Please design the lower section of a micro servo's case. It closes in the electronics and carries the rear end of the joint. Datum: underside of the body, centre of its 12 x 23 mm footprint.

Above, at z 8.5, the middle section has a lip 0.6 deep, 10.66 wide, reaching y 10.68. Inside are a 12 mm motor at (0, -5.15) down to z 4.4, its 10 mm cap to z 3 and terminals to z 1.7. A 10.5 mm wide circuit board has its underside at z 4.4 and bare pads up to 0.4 mm from its edge. Its socket, 5.5 wide, faces +x at y 3.85, z 5.2 to 8.6.

Below, at (0, 5.8), turns a sleeve of 4.5 mm bore and 4.05 length, kept on by an M2.5 x 4 screw with a 6 mm head. It puts 9 N on the case.

A frame plate bears at z 3, with M2 screws at x ±8, y 0 and ±9. Four M1.4 screws, heads 2 x 0.85, enter at (±4.9, ±10.4) and may not stand proud. 3,000 a year.

The rear pivot is milled in one piece with the case, so it needs no joint. It is 4.4 mm across and 4.75 long; with its M2.5 thread, 9 N at the tip bends it to about 5 MPa. A 6.5 mm shoulder, 0.55 high, leaves 4.2 mm for the 4.05 mm sleeve.

The part is 6061-T6, anodised. Pivot, flanges and screw reliefs are cut first, while the block is still solid and stiff, and the pockets afterwards.

Inside, the pocket steps down three times. The widest step takes the lip and ends in a ledge at z 4.15, 0.25 mm under the board. The ledge is only 0.3 mm wide, so it stays clear of the pads. Below it the wall drops to z 2.75, and the floor is 1.2 mm thick. Over the pivot's pilot hole, which ends at z 0.65, only 0.55 mm of it is left. That hole must be finished flat with an end mill, as modelled: the point of a 118° drill is 0.62 mm long and would come through.

The reliefs are 1.05 mm deep, which sinks the screw heads by 0.2. Flanges 1.95 mm thick hold the M2 threads. Side windows, 3.6 mm wide, remove the wall that the motor would leave too thin.

The model, in CadQuery:

```python
"""Bottom case."""

from math import radians, tan
import cadquery as cq

LENGTH, WIDTH, HEIGHT = 23, 12, 27.5
LOWER_SEAM = 8.5
CORNER_R = 1
EDGE_CHAMFER = 0.5
LEAD_IN = 0.2
FLANGE_SPAN, FLANGES_OUTSIDE, FLANGES_INSIDE = 19, 21.5, 17.6
FLANGE_T = (FLANGES_OUTSIDE - FLANGES_INSIDE) / 2
LOWER_FLANGE = (HEIGHT - FLANGES_OUTSIDE) / 2
FLANGE_BEVEL, FLANGE_R = 22, 1.3
MOUNT_THREAD = 2
MOUNT_ROWS = 16
MOUNT_PITCH = 9
RELIEF_R, RELIEF_H = 1.3, 1.05
SILL = LOWER_FLANGE + FLANGE_T  # of the windows and the socket's opening
WINDOW_W = 3.6
WINDOW_TOP = 18.4
OPENING_W, OPENING_H, OPENING_Y = 5.9, 3.9, 3.85  # for the socket, on the +x side
SHOULDER_D, SHOULDER_H, PIVOT_D, PIVOT_H = 6.5, 0.55, 4.4, 4.75  # rear pivot
REAR_SCREW_D, REAR_SCREW_PITCH = 2.5, 0.45
SCREW_X, SCREW_Y, SCREW_HOLE = 4.9, 10.4, 1.5
REAR_TAP_DEPTH = 4.7
PILOT_RUN_OUT = 0.7  # drilled beyond each blind thread
OUTPUT, MOTOR = (0, 5.8), (0, -5.15)
# Rooms: half width, reach, corner radius
REGISTER = (5.35, 10.7, 4)  # takes the middle case's lip
BAY = (4.8, 10.15, 3.5)
PARTS_ROOM = (5.05, 10.4, 3.5)  # clears the parts and pads under the driver board
FLOOR_T, TERMINAL_ROOM_D = 1.2, 10.4
MOTOR_BORE = 12.05
BOARD_T = 0.8
STACK_PLAY = 0.25  # over and under the socket, and under the driver board: the boards hang from the middle case alone
DRIVER_Z = SILL + STACK_PLAY - BOARD_T
DRIVER_LEDGE = DRIVER_Z - STACK_PLAY
PARTS_ROOM_H = 1.4
PARTS_FLOOR = DRIVER_LEDGE - PARTS_ROOM_H
CASE_SCREWS = [(sx * SCREW_X, sy * SCREW_Y) for sx, sy in ((1, 1), (-1, -1), (-1, 1), (1, -1))]
MOUNT_HOLES = [(side * MOUNT_ROWS / 2, side * k * MOUNT_PITCH) for side in (1, -1) for k in (-1, 0, 1)]
ON_BASE = (True, True, False)


def level(z, at=(0, 0)):
    return cq.Workplane("XY", origin=(*at, z))


def body():
    return level(RELIEF_H).rect(WIDTH, LENGTH).extrude(LOWER_SEAM - RELIEF_H).edges("|Z").fillet(CORNER_R)


def flange():
    tip_y = LENGTH / 2 - (FLANGE_SPAN - WIDTH) / 2 * tan(radians(FLANGE_BEVEL))
    right = [(WIDTH / 2, -LENGTH / 2), (FLANGE_SPAN / 2, -tip_y), (FLANGE_SPAN / 2, tip_y), (WIDTH / 2, LENGTH / 2)]
    return (
        level(LOWER_FLANGE)
        .polyline(right + [(-x, -y) for x, y in right])
        .close()
        .extrude(FLANGE_T)
        .edges("|Z and (>X or <X)")
        .fillet(FLANGE_R)
    )


def foot():
    """The underside of the case, with a relief for each screw head."""
    reliefs = (
        level(0)
        .rarray(WIDTH, LENGTH, 2, 2)
        .rect(WIDTH - 2 * (SCREW_X - RELIEF_R), LENGTH - 2 * (SCREW_Y - RELIEF_R))
        .extrude(RELIEF_H)
        .edges("|Z")
        .fillet(RELIEF_R)
    )
    return (
        level(0)
        .rect(WIDTH, LENGTH)
        .extrude(RELIEF_H)
        .cut(reliefs)
        .edges("|Z and (>Y or <Y)")
        .fillet(CORNER_R)
        .faces("<Z")
        .edges()
        .chamfer(EDGE_CHAMFER)
    )


def bay(room, motor_d, floor):
    """A room for the boards that opens into the motor's bore."""
    half_w, reach, r = room
    height = LOWER_SEAM - floor
    behind_motor = (
        level(floor, MOTOR)
        .box(2 * half_w, reach - MOTOR[1], height, centered=(True, False, False))
        .edges("|Z and >Y")
        .fillet(r)
    )
    return behind_motor.union(level(floor, MOTOR).circle(motor_d / 2).extrude(height))


case = foot().union(body()).union(flange())

# Pivot for the sleeve
pivot = level(0, OUTPUT).circle(PIVOT_D / 2).extrude(-PIVOT_H).faces("<Z").edges().chamfer(LEAD_IN)
case = case.union(level(0, OUTPUT).circle(SHOULDER_D / 2).extrude(-SHOULDER_H)).union(pivot)
case = case.cut(level(-PIVOT_H, OUTPUT).circle(REAR_SCREW_D / 2).extrude(REAR_TAP_DEPTH))
case = case.cut(
    level(-PIVOT_H, OUTPUT).circle((REAR_SCREW_D - REAR_SCREW_PITCH) / 2).extrude(REAR_TAP_DEPTH + PILOT_RUN_OUT)
)

# The ledge under the register is a stop under the driver board
for room, motor_d, floor in (
    (REGISTER, MOTOR_BORE, DRIVER_LEDGE),
    (PARTS_ROOM, TERMINAL_ROOM_D, PARTS_FLOOR),
    (BAY, TERMINAL_ROOM_D, FLOOR_T),
):
    case = case.cut(bay(room, motor_d, floor))

case = case.cut(level(SILL, MOTOR).box(FLANGE_SPAN, WINDOW_W, WINDOW_TOP - SILL, centered=ON_BASE))
case = case.cut(level(SILL, (WIDTH / 2, OPENING_Y)).box(WIDTH / 2, OPENING_W, OPENING_H, centered=ON_BASE))
case = case.cut(level(0).pushPoints(MOUNT_HOLES).circle(MOUNT_THREAD / 2).extrude(HEIGHT))
case = case.cut(level(0).pushPoints(CASE_SCREWS).circle(SCREW_HOLE / 2).extrude(HEIGHT))

result = case
```
